- Front plate of a pneumatic slide: ties the guided table to the piston rod and carries a tool arm in front.
- Datum: housing's lower corner; h up, w across.
- Table, behind: M2.5 threads at h 16.5, w 3 and 17; two hardened 90 degree grooves for 3 mm balls, centred at h 12.7, w 5.5 and 14.5.
- Rod at h 7.2, w 24.6. A bush clamped to it has a flange 5.5 across and 0.8 thick against the rod, then a 3.5 mm tube; the M2.5 screw's 4.5 mm head sits 5 mm from the rod. The plate must float there, 0.2 mm to each side and 0.1 along.
- Arm: M3 at h 8.5, w 8 and 18, reaching 7.3 mm in; 5 mm centring sleeves, 2.4 long, half in each piece.
- Room: h 0.5 to 20.5, w -0.5 to 35.5.
- 30 N from the rod; 50 a year.

The forces are small, so the connections set the thickness. The arm's screw reaches in 7.3 mm, and 8 mm keeps its tip inside the plate. Aluminium 6061-T6, milled from the front and then from the rear, and anodised, keeps the moving mass down.

The rod's place is sized from the bush. The rear seat is 6.2 mm across and 0.9 deep for the 0.8 mm flange, and a counterbore 3 mm deep in front takes the screw head. Between them stands a 4.1 mm land on a 4.2 mm length of tube, which leaves 0.1 mm of end play. Its hole is 3.9 mm, 0.2 clear all round, and the 4.5 mm head still overlaps it.

The table's grooves are the most accurate surfaces at hand, so two 3 mm dowels pressed into the plate lie in them and locate it. The table's screws pass through 2.9 mm holes, with 5 mm of plate under their heads. Sleeve seats, 1.3 mm deep, surround both arm threads.

The part in build123d (millimetres):

```python
"""Yoke. Its rear face is y = 0."""

import math
from typing import NamedTuple
from build123d import *

PITCH = {2: 0.4, 2.5: 0.45, 3: 0.5, 4: 0.7, 5: 0.8}  # ISO metric coarse
CLEAR = {2: 2.4, 2.5: 2.9, 3: 3.4}  # ISO 273 medium
COUNTERBORE = {2: 4.2, 2.5: 5, 3: 6}
DRILL_POINT = 118
EDGE = 0.3  # broken edges and lead-ins
MOUTH = 0.2  # chamfer on tapped and reamed holes
MATCH_PLAY = 0.015  # what is left where a piece is ground or milled to suit its mate
COAT = 0.01
SLEEVE_D = 5
SLEEVE_SEAT = 1.3
SLEEVE_SEAT_D = SLEEVE_D + COAT
DOWEL_D = 3
DOWEL_PRESS = 0.02


class Thread(NamedTuple):
    """A tapped hole: nominal size, depth of thread, depth of the tap drill's full diameter."""
    d: float
    depth: float
    drilled: float
    point: float = DRILL_POINT
    fine: float = 0

    @property
    def pitch(self):
        return self.fine or PITCH[self.d]

    @property
    def core(self):
        return round(self.d - self.pitch, 2)


BEVEL = 30
CYLINDER_AT = (7.2, 24.6)
FLOAT_D = 3.5
FLOAT_FLANGE_T = 0.8
FLOAT_SIDE, FLOAT_END = 0.2, 0.1  # the bush's play to each side, and along the rod
FLOAT_HOLE, FLOAT_SEAT_D, FLOAT_SEAT = FLOAT_D + 2 * FLOAT_SIDE, 6.2, FLOAT_FLANGE_T + FLOAT_END  # in the yoke
GUIDE_AT = 10
RAIL_W = 8
BALL_H = 12.7
BALL_GAP = 1
BALL_ROW = RAIL_W / 2 + BALL_GAP / 2
TABLE_SCREW_H = 16.5
TABLE_SCREW_SPAN = 14
TABLE_SCREWS = [(TABLE_SCREW_H, GUIDE_AT + side * TABLE_SCREW_SPAN / 2) for side in (-1, 1)]
YOKE_T = 8
YOKE_FOOT = 1
YOKE_TOP = 19.7
YOKE_W = 34.7
YOKE_SIDE_H = 15.4
YOKE_CORNER = 0.7
YOKE_SCREW_SEAT = 5
YOKE_DOWELS = [(BALL_H, GUIDE_AT + side * (BALL_ROW - MATCH_PLAY / 2)) for side in (-1, 1)]  # two dowels lie in the table's ground raceways and locate the yoke
YOKE_OUTLINE = [(YOKE_FOOT, 0, YOKE_CORNER), (YOKE_TOP, 0, EDGE), (YOKE_TOP, YOKE_W - (YOKE_TOP - YOKE_SIDE_H) / math.tan(math.radians(BEVEL)), 2),
                (YOKE_SIDE_H, YOKE_W, EDGE), (YOKE_FOOT, YOKE_W, YOKE_CORNER)]
ARM_HOLES, ARM_THREAD = [(8.5, 8), (8.5, 18)], Thread(3, YOKE_T, YOKE_T)


def profile(points):
    """A face through (x, y) corners; a third number rounds that corner."""
    with BuildSketch() as flat:
        with BuildLine():
            radii = [p[2] if len(p) > 2 else 0 for p in points]
            corners = [Vector(*p[:2]) for p in points]
            ends = []
            for k, (corner, r) in enumerate(zip(corners, radii)):
                back, on = (corners[k - 1] - corner).normalized(), (corners[(k + 1) % len(corners)] - corner).normalized()
                cut = r / math.tan(math.radians(back.get_angle(on)) / 2)
                ends.append((corner + back * cut, corner + on * cut))
                if r:
                    TangentArc(*ends[-1], tangent=-back)
            for (_, start), (end, _) in zip(ends, ends[1:] + ends[:1]):
                if (end - start).length > 1e-6:
                    Line(start, end)
        make_face()
    return flat.sketch


def round_body(points):
    """A solid turned about z from (diameter, z) corners."""
    with BuildPart() as body:
        with BuildSketch(Plane.XZ):
            Polygon(*[(d / 2, z) for d, z in points], align=None)
        revolve(axis=Axis.Z)
    return body.part


def tapping(thread, mouth=MOUTH):
    """A tapped hole below z = 0; a blind one ends in its tap drill."""
    top = [(thread.d + 2 * mouth, 0), (thread.d, -mouth)] if mouth else [(thread.d, 0)]
    if thread.drilled == thread.depth:
        return round_body([(0, 0), *top, (thread.d, -thread.depth), (0, -thread.depth)])
    point = thread.core / 2 / math.tan(math.radians(thread.point / 2))
    return round_body([(0, 0), *top, (thread.d, -thread.depth), (thread.core, -thread.depth), (thread.core, -thread.drilled), (0, -thread.drilled - point)])


def recess(d, depth, mouth=0.0):
    """A flat-bottomed seat below z = 0."""
    top = [(d + 2 * mouth, 0), (d, -mouth)] if mouth else [(d, 0)]
    return round_body([(0, 0), *top, (d, -depth), (0, -depth)])


def cut(tool, normal, points):
    """Sinks a hole at each point of a face that looks along normal."""
    with Locations(*[Plane(origin=p, z_dir=normal) for p in points]):
        add(tool, mode=Mode.SUBTRACT)


with BuildPart() as yoke:
    extrude(Plane.XZ * profile(YOKE_OUTLINE), amount=YOKE_T, dir=(0, -1, 0))
    chamfer(yoke.faces().sort_by(Axis.Y)[0].edges(), MOUTH)
    cut(recess(DOWEL_D - DOWEL_PRESS, YOKE_T, MOUTH), (0, -1, 0), [(h, -YOKE_T, w) for h, w in YOKE_DOWELS])
    with Locations(*[Plane(origin=(h, -YOKE_T, w), z_dir=(0, -1, 0)) for h, w in [CYLINDER_AT, *TABLE_SCREWS]]):
        CounterBoreHole(CLEAR[2.5] / 2, COUNTERBORE[2.5] / 2, YOKE_T - YOKE_SCREW_SEAT, YOKE_T)
    for hole in (recess(FLOAT_HOLE, YOKE_T), recess(FLOAT_SEAT_D, FLOAT_SEAT)):
        cut(hole, (0, 1, 0), [(CYLINDER_AT[0], 0, CYLINDER_AT[1])])
    cut(tapping(ARM_THREAD, 0), (0, -1, 0), [(h, -YOKE_T, w) for h, w in ARM_HOLES])
    cut(recess(SLEEVE_SEAT_D, SLEEVE_SEAT, MOUTH), (0, -1, 0), [(h, -YOKE_T, w) for h, w in ARM_HOLES])

result = yoke.part
```
